- Keeps rain out of the joint between two aluminium housing halves of an outdoor generator.
- Measured from the shaft axis, the halves touch metal to metal out to 68.5 mm radius. Outside that land their flat rims stay 1.6 mm apart when closed.
- The rims are 71.5 mm in radius, with lobes out to 74.2 mm at four screws. Cooling fins reach 75 mm, and nothing may stand beyond them.
- The M4 screws pass through holes that are 5.5 mm wide at the rims, centred at 68 mm radius, 90° apart. Water must not reach the inside past them: a bonded seal under each head and thread locker in each thread close the outer ends of the holes, and the gasket has to keep out what comes in between the rims.
- It must stay in place while the upper half, which carries strong magnets, is lowered.
- Sun, rain, frost and a warm case; 10,000 a year.

With the closed gap fixed at 1.6 mm, thickness alone sets the squeeze. A 2 mm sheet is pressed by 0.4 mm, a fifth. EPDM stands sun and weather, and a self-adhesive side holds it during closing.

The shape is a flat ring, cut with a steel-rule die. It starts at the metal land, 68.5 mm radius, and is 3.1 mm wide, because the die needs webs of about 3 mm. The gasket's 4.5 mm screw holes cut across the land's edge, so a plain ring would be reduced to 1.35 mm beside them. Four rounded lobes therefore carry the seal round the outside of the screws, again 3.1 mm wide, of which 2.6 mm is squeezed, as the rims' holes are wider than the gasket's. They reach 73.35 mm and stay on the rim's own lobes.

CAD program (build123d, mm):

```python
"""Gasket. It lies round the stop and passes outside the screws."""

from build123d import *

STOP_R = 68.5  # inside it the shells meet metal to metal, which sets the gasket's squeeze
GASKET_T, GASKET_WEB = 2, 3.1  # free thickness, squeezed by a fifth
GASKET_R = STOP_R + GASKET_WEB
SCREWS = 4
SCREW_R = 68
CLEAR_D = 4.5

with BuildPart() as gasket:
    with BuildSketch():
        Circle(GASKET_R)
        with PolarLocations(SCREW_R, SCREWS):
            Circle(CLEAR_D / 2 + GASKET_WEB)
            Circle(CLEAR_D / 2, mode=Mode.SUBTRACT)
        Circle(STOP_R, mode=Mode.SUBTRACT)
    extrude(amount=GASKET_T / 2, both=True)

result = gasket.part
```
